We need the piece that closes the top and left side of the column compartment's case, 450 mm wide, 400 high and 520 deep. Measure from the middle of the lower front edge, x right, y back, z up. M3 threads wait behind the left side at (y, z) = (12, 40), (12, 85), (12, 350), (202, 50), (202, 350), (508, 50), (508, 350), (50, 160), (160, 160), (80, 12) and (420, 12). At right, the chassis wall's inner face is at x = 223.5, with M3 clearance holes at z = 388, y = 80 and 420. The bulkhead (y = 190) and rear panel end at z = 398.5; the front frame takes the first 1.5 mm. A 30 kg unit stands on top, on feet at x = ±189, y = 35 and 475. An M4 earth stud goes at x = -70, y = 375. We build 800 a year.

Two sides of a box in one piece suggest a single bent sheet: 1.5 mm DC01 steel, laser-cut, bent twice and powder-coated. The top begins 1.5 mm back, behind the front frame, and lies on the upper edges of the bulkhead and rear panel, so it doesn't span the full depth alone. Each foot brings about 74 N (30 kg x 9.81 / 4) and stands 36 mm from a side of the case, where the upright wall is close.

The left wall runs the full 400 mm and has eleven 3.8 mm holes. That is 0.8 mm more than the M3 screws, which takes up the error of the bends. At right a 22 mm lip turns down inside the chassis wall. It has two M3 threads, so those screws go in from outside and need no loose nuts.

The earth stud has a 4 mm hole, and the coat is masked round it to give bare metal contact.

CAD program (OpenSCAD, mm):

```openscad
// Detector cover.

$fn = 96;

WIDTH = 450;
HEIGHT = 400;
BULKHEAD = 190;  // its distance from the front
FRONT_SCREWS = [40, 85, 350];
DEPTH = 520;
SHEET = 1.5;
BEND = 1.5;
FLANGE = 22;
INSET = 12;
CLEAR = 3.8;  // an M3 screw's clearance takes up the error of a bend
BOND_XY = [-70, 375];
SHELF_Z = 172;
SHELF_SCREWS = [50, 160];
eps = 0.01;

// Screws through the side wall, as [y, z]
rows = [50, HEIGHT - 50];
case_screws = [
    for (z = FRONT_SCREWS) [INSET, z],
    for (y = [BULKHEAD + INSET, DEPTH - INSET], z = rows) [y, z],
    for (y = [80, DEPTH - 100]) [y, INSET],
    for (y = SHELF_SCREWS) [y, SHELF_Z - INSET]
];

// Screws through the lip
lip_screws = [for (y = [80, DEPTH - 100]) [y, HEIGHT - INSET]];

wall = -WIDTH / 2;
lip = WIDTH / 2 - SHEET;

// One face of the bent sheet, with radius r at the bends
module bend_outline(r) {
    inset = BEND + SHEET;
    offset(r = r)
        translate([wall + inset, -FLANGE])
            square([lip - wall - 2 * inset, HEIGHT + FLANGE - inset]);
}

// A lip, the top and the left wall
module profile() {
    difference() {
        bend_outline(BEND + SHEET);
        bend_outline(BEND);
        // Open bottom
        translate([-WIDTH, -2 * FLANGE])
            square([2 * WIDTH, 2 * FLANGE]);
        // Open right side, below the lip
        translate([0, -2 * FLANGE])
            square([WIDTH, HEIGHT + FLANGE]);
    }
}

module cover() {
    translate([0, DEPTH, 0])
        rotate([90, 0, 0])
            linear_extrude(DEPTH - SHEET)
                profile();
}

module wall_holes() {
    for (p = case_screws)
        translate([-WIDTH / 2 - eps, p[0], p[1]])
            rotate([0, 90, 0])
                cylinder(d = CLEAR, h = 8);
}

module lip_holes() {
    for (p = lip_screws)
        translate([WIDTH / 2, p[0], p[1]])
            rotate([0, -90, 0])
                cylinder(d = 3, h = 8);
}

// Earth stud in the cover. The coat is masked round it.
module earth_hole() {
    translate([BOND_XY[0], BOND_XY[1], HEIGHT - 8])
        cylinder(d = 4, h = 8 + eps);
}

difference() {
    cover();
    wall_holes();
    lip_holes();
    earth_hole();
}
```
